Please design the round floor between our reception robot's base and its body. Datum is its centre; x left, y rearward, mm.

- Four 20 mm posts below and a 190 square column foot above, joined by M8 at (±80, ±80); up to 400 N per post passes through.
- Lidar: 48 mm head hanging through at (0, −180); bracket screws M3 at (±45, −180).
- Fan, 80 square, at (0, 165), blowing up; M4 at (−35.75, 129.25) and (35.75, 200.75).
- Wheel driver, 0.43 kg: M4 at (150, ±68).
- Cable grommets for 36 mm holes at (±80, 150); earth screw M3 at (120, 150).
- Liner below, with M3 nuts at (±202.8, 41.2).
- Cover blocks on top: M4 at radius 222, at 0° and ±70° from front and from rear.

The cover's inside radius is 235.7. Weight matters. Indoors, 100 a year.

The heavy load goes straight from the column's foot into the posts, so the plate is mainly squeezed there: 400 N on a 20 mm post end is about 2 MPa. What remains is light equipment, and weight decides the material. A disc of 4 mm 5052 aluminium weighs about 1.7 kg; steel would be about 5 kg.

It is laser-cut flat, tapped and painted black. The threads and a 16 mm circle on top round the earth screw are masked, because the earth terminal needs bare metal. The radius of 233 leaves 2.7 mm to the cover. At 4 mm thick, an M4 thread gets 5.7 turns, so the blocks, driver and fan screw directly into the plate without nuts.

The lidar's hole is 50 mm, 1 mm clear all round its head. The fan blows through a 76 mm hole. Between that and each cable hole 25 mm of plate remains, and at least 28 mm between any large opening and the rim. The posts' holes are 9 mm, for M8. Edges are broken by 0.3 mm.

The part in CadQuery (millimetres):

```python
"""Deck. z = 0 is its underside; the lidar hangs through it, head down."""

import math
import cadquery as cq

POSTS = [(x, y) for y in (-80, 80) for x in (-80, 80)]  # column foot: four M8 on a 160 square
DECK_R, DECK_T = 233, 4
DRIVER, DRIVER_X = (124, 97, 31), 150
DECK_EARTH_AT = (120, 150)
LIDAR_Y = -180
LIDAR_HEAD_D = 48
LIDAR_FEET = [(-45, 0), (45, 0)]
LINER_EAR = 212
FAN_AT, FAN_SIZE, FAN_PITCH, TRUNKS, TRUNK_D = (0, 165), 80, 71.5, [(x, 150) for x, _ in POSTS[:2]], 36
BAND_BLOCK_R = 222
BAND_BLOCK_ANGLES = (-70, 0, 70)
CLEAR = {3: 3.4, 4: 4.5, 5: 5.5, 6: 6.6, 8: 9}
sin, cos = (lambda a, f=f: f(math.radians(a)) for f in (math.sin, math.cos))

LINER_SCREWS = [(s * (LINER_EAR - 13 * cos(45)), LIDAR_Y + LINER_EAR + 13 * sin(45)) for s in (-1, 1)]
FAN_HOLES = [(FAN_AT[0] + s * FAN_PITCH / 2, FAN_AT[1] + s * FAN_PITCH / 2) for s in (-1, 1)]
DRIVER_HOLES = [(DRIVER_X, s * (DRIVER[0] / 2 + 6)) for s in (-1, 1)]


def polar(r, angles):
    return [(r * sin(a), -r * cos(a)) for a in angles]


BAND_BLOCKS = [(s * x, s * y) for s in (1, -1) for x, y in polar(BAND_BLOCK_R, BAND_BLOCK_ANGLES)]

deck = (
    cq.Workplane("XY")
    .circle(DECK_R)
    .extrude(DECK_T)
    .faces(">Z")
    .workplane(origin=(0, 0, DECK_T))
    .pushPoints(POSTS)
    .hole(CLEAR[8])
    .pushPoints([(0, LIDAR_Y)])
    .hole(LIDAR_HEAD_D + 2)
    .pushPoints([FAN_AT])
    .hole(FAN_SIZE - 4)
    .pushPoints(TRUNKS)
    .hole(TRUNK_D)
    .pushPoints(LINER_SCREWS)
    .hole(CLEAR[3])
    .pushPoints(BAND_BLOCKS + FAN_HOLES + DRIVER_HOLES)
    .hole(4)  # M4
    .pushPoints([(x, LIDAR_Y + y) for x, y in LIDAR_FEET] + [DECK_EARTH_AT])
    .hole(3)  # M3
)

result = deck
```
